- 4,000 a year, for a collet nut whose body turns on balls while this part stands still on the collet, centres it, pushes it in and later pulls it out.
- Datum: the nut's front face, with which this part is flush.
- Body: 45 mm bore around it. Stay within 12 mm of the front; the chuck's nose comes behind.
- Balls: 28 of 5 mm, on a 44.8 mm circle at 5.3 mm, loaded both ways.
- Collet: head 35.05 mm across, 6 mm long, nose 30 degrees a side; behind it a groove 32 mm across and 3.5 mm wide. It closes by up to 0.5 mm in use. It goes in by hand, squeezed by about 0.4 mm at most.
- A 25 mm tool shank passes through.
- Loads: 38 kN forward from the nose; 19 kN rearward when the collet sticks.
- Spins at 25,000 rpm, so no heavy side.

Pulling the collet out decides the shape. A concentric lip that the head can click past, 34.65 mm across, would let the closed head of 34.55 mm slip back. I bore the lip 34.7 mm across and 1.1 mm off centre, so its deep side still overlaps the closed head by 1.0 mm. It is 2.6 mm thick at its root, which has a 1 mm radius, and thins toward the tip that enters the 3.5 mm groove. Its strength at 19 kN needs a test with a real collet.

In front, a 30 degree cone opens from a 31 mm mouth to a 36.4 mm recess that clears the head. Only 1.8 mm remains between recess and raceway, loaded from both sides, so I use 100Cr6 hardened through. The ring is turned from tube, milled at the lip and ground, with cone and raceway in one holding to keep them true.

A crescent step 1 mm deep in the rear rim, on the lip's deep side, restores the balance.

CAD program (build123d, mm):

```python
"""Thrust ring."""

from math import cos, radians, tan
from build123d import *

EDGE_BREAK = 0.2
SEAT_D = 45
RING_CLEARANCE = 0.2
RING_D = SEAT_D - RING_CLEARANCE
RING_LENGTH = 10
MOUTH_D = 31
MOUTH_LAND = 1.2
CONE_ANGLE = 30  # a side, within 3 minutes
RECESS_D = 36.4  # clears the collet's head
RECESS_FILLET = 1  # at the lip's root and the cone's end
CONE_END = MOUTH_LAND + (RECESS_D - MOUTH_D) / 2 / tan(radians(CONE_ANGLE))
LIP_D = 34.7
LIP_OFFSET = 1.1
LIP_TIP_R = LIP_D / 2 - LIP_OFFSET  # reaches 1 behind the head of a fully closed collet
LIP_FRONT = 7.4
LIP_LAND = 0.9  # on the deep side
LIP_BORE_DEPTH = 3.2  # runs out in the recess
LEAD_D = 2 * (LIP_TIP_R + RING_LENGTH - LIP_FRONT - LIP_LAND)  # 45 degree lead-in
STEP_WIDTH = 3.1  # a crescent in the rim of the rear face, clear of the lip that it balances
STEP_DEPTH = 1
FLOOR_FILLET = 0.5  # of the lip's bore and the step
BALL_D = 5
BALL_CIRCLE_R = RING_D / 2
BALL_Z = 5.3
GROOVE_R = 2.57  # to 0.01 over
CONTACT_ANGLE = 20  # unloaded, with balls sorted for 0.01 to 0.025 of radial play; 43 at the rated thrust
GROOVE_OFFSET = (GROOVE_R - BALL_D / 2) * cos(radians(CONTACT_ANGLE))
RING_GROOVE_CENTRE = BALL_CIRCLE_R + GROOVE_OFFSET

with BuildPart() as ring:
    with BuildSketch(Plane.XZ) as section:
        Polygon(
            (MOUTH_D / 2, 0),
            (RING_D / 2, 0),
            (RING_D / 2, RING_LENGTH),
            (LEAD_D / 2, RING_LENGTH),
            (LIP_TIP_R - LIP_LAND, LIP_FRONT),
            (RECESS_D / 2, LIP_FRONT),
            (RECESS_D / 2, CONE_END),
            (MOUTH_D / 2, MOUTH_LAND),
            align=None,
        )
        fillet(section.vertices().sort_by_distance((RECESS_D / 2, LIP_FRONT))[:2], RECESS_FILLET)
        chamfer(section.vertices().group_by(Axis.X)[-1], EDGE_BREAK)
        chamfer(section.vertices().sort_by_distance((MOUTH_D / 2, 0))[0], EDGE_BREAK)
        # Inner raceway
        with Locations((RING_GROOVE_CENTRE, BALL_Z)):
            Circle(GROOVE_R, mode=Mode.SUBTRACT)
    revolve(axis=Axis.Z)

    # Off-centre bore of the lip
    with BuildPart(mode=Mode.SUBTRACT) as bore:
        with BuildSketch(Plane.XY.offset(RING_LENGTH)):
            with Locations((-LIP_OFFSET, 0)):
                Circle(LIP_D / 2)
        extrude(amount=-LIP_BORE_DEPTH)
        fillet(bore.edges().sort_by(Axis.Z)[0], FLOOR_FILLET)

    # Balancing step
    with BuildPart(mode=Mode.SUBTRACT) as step:
        with BuildSketch(Plane.XY.offset(RING_LENGTH)):
            with Locations((-STEP_WIDTH, 0)):
                Circle(RING_D)
                Circle(RING_D / 2, mode=Mode.SUBTRACT)
        extrude(amount=-STEP_DEPTH)
        fillet(step.edges().group_by(Axis.Z)[0], FLOOR_FILLET)

result = ring.part
```
